In a 12 kV vacuum interrupter, a stem carries 630 A, and 20 kA for 4 s, to the moving contact while it slides 11 mm and presses with 1,660 N. All lengths count from the contact's back, which has a socket 12 mm across and 3 mm deep: a shield with a 24.1 mm bore, to which the bellows is sealed, needs a shoulder 28.1 mm down; with the contacts open, a guide for a 24 mm stem lies from 63.9 to 78.9 mm, with a key 4.8 mm wide that enters 2 mm and stops the bellows from twisting; a current clamp of 24 mm bore grips from 95 to 113 mm; and at the outer end, 114 mm down, an M12 rod screws in by 22 ± 3 mm. The inner part works in vacuum, the assembly passes through a brazing furnace, and 4,500 stems are made a year.

Current, vacuum and guidance all meet in this stem. It is turned from 34 mm bar of oxygen-free copper, which conducts well and gives off little gas in the furnace and in the vacuum. The outer end is silvered after brazing, for the clamp.

The narrowest section in the current's path lies beside the threaded hole and keyway: 452 − 113 − 12 = 327 mm². That is 1.9 A/mm² at 630 A; 20 kA for 4 s, at 61 A/mm², warms it by roughly 100 K.

A 34 mm collar gives the shield a shoulder 5 mm wide to be brazed to. An 11.9 mm spigot, 2.5 mm long, centres the contact and stays short of the socket's floor, so the shoulder seats.

The keyway is 5 mm wide, 2.5 mm deep and runs 55 mm in from the outer end; with the contacts open, the guide reaches to 50 mm. The M12 hole has 29 mm of thread, enough for the rod at its deepest setting of 25 mm.

The model, in CadQuery:

```python
"""Moving stem, drawn with the contacts open.

z = 0 is the fixed contact's face. The moving contact's back, from which the lengths count, is at z = -19,
and they run down from there to the outer end at z = -133.
"""

import cadquery as cq

FOIL = 0.91
CAP_T = 1.21
GAP = 11
CONTACT_T = 8
CERAMIC_L = 62
CERAMIC_TOP = 40
CERAMIC_END = CERAMIC_TOP - 2 * CERAMIC_L - FOIL
END_CAP_H = 10
STEM_D = 24
STEM_END = -133
STEM_HOLE = 32
STEM_COLLAR_D = 34
CONTACT_SOCKET = (12, 3)
STEM_KEYWAY = (5, 2.5, 55)
BRAZE_GAP = 0.1
BELLOWS_Z = (CERAMIC_END - END_CAP_H + CAP_T, -48)


def steps(z, *lengths):
    """The half section of a shaft that starts at z, from (diameter, z at which it ends), with both ends chamfered."""
    points, edge = [(0, z)], 0.5
    for d, end in lengths:
        points += [(d / 2, z), (d / 2, end)]
        z = end
    (r0, z0), (r1, z1) = points[1], points[-1]
    return cq.Workplane("XZ").polyline(
        [points[0], (r0 - edge, z0), (r0, z0 + edge), *points[2:-1], (r1, z1 - edge), (r1 - edge, z1), (0, z1)]
    ).close()


SPIGOT_D = CONTACT_SOCKET[0] - BRAZE_GAP

back, (wide, deep, long) = -GAP - CONTACT_T, STEM_KEYWAY
stem = steps(
    STEM_END,
    (STEM_D, BELLOWS_Z[1] + FOIL),
    (STEM_COLLAR_D, BELLOWS_Z[1] + 7),
    (STEM_D, back),
    (SPIGOT_D, back + 2.5),
).revolve(360, (0, 0, 0), (0, 1, 0))

# tapped M12
hole = cq.Workplane("XY", origin=(0, 0, STEM_END)).circle(6).extrude(STEM_HOLE)

# the guide's key keeps the bellows from twisting
keyway = (
    cq.Workplane("XZ", origin=(0, STEM_D / 2 - deep, STEM_END))
    .slot2D(2 * long, wide, 90)
    .extrude(-2 * deep)
)

result = stem.cut(hole).cut(keyway)
```
